A variable vacuum capacitor needs a round wall about its electrodes. Measured from the wall's lower end, it joins a copper base at 0 and a copper lid at 65 mm. Each has an 88.9 mm rim and a spigot, 85.44 mm across and 2 mm long, that enters the wall. Both joints are brazed vacuum-tight near 800 °C, with filler fed at the outer seam. The outermost electrode, 80.2 mm across, is at the same potential as the wall and must not touch it. Outside is air at 1 bar, inside a vacuum. Yearly need: 2,000.

Both neighbours are copper, so I use oxygen-free copper here too: all three then expand together in the furnace. Drawn tube is already near the shape, and a lathe only has to face it to 65 mm, then bore and chamfer the ends.

The outside matches the 88.9 mm rims. A 2 mm wall leaves 2.35 mm of room round the electrode. At each end an 85.5 mm seat takes the spigot with 0.06 mm on the diameter for filler. The seat is 2.5 mm deep for a 2 mm spigot, so the rim lands first and sets the height.

The wall is 1.7 mm at the seats. There 1 bar gives a hoop stress of about 0.1 × 44.5 / 1.7 = 2.6 MPa, which is small even for annealed copper. The outer edges have 0.2 mm chamfers, which form a groove for the filler.

CAD program (OpenSCAD, mm):

```openscad
// Can.

$fn = 192;

SEAM = 0.2;  // chamfers that take the filler at a seam
CAN_D = 88.9;
CAN_H = 65;
CAN_WALL = 2;
CAN_SEAT_D = 85.5;
CAN_SEAT_H = 2.5;

eps = 0.01;

// A round feature from z0 up to z1.
module boss(d, z0, z1) {
    translate([0, 0, z0])
        cylinder(d = d, h = z1 - z0);
}

// A boss with both of its rims chamfered.
module chamfered_boss(d, z0, z1, c) {
    rotate_extrude()
        polygon([
            [0, z0],
            [d / 2 - c, z0],
            [d / 2, z0 + c],
            [d / 2, z1 - c],
            [d / 2 - c, z1],
            [0, z1]
        ]);
}

module can() {
    difference() {
        chamfered_boss(CAN_D, 0, CAN_H, SEAM);
        boss(CAN_D - 2 * CAN_WALL, -eps, CAN_H + eps);
        boss(CAN_SEAT_D, -eps, CAN_SEAT_H);
        boss(CAN_SEAT_D, CAN_H - CAN_SEAT_H, CAN_H + eps);
    }
}

can();
```
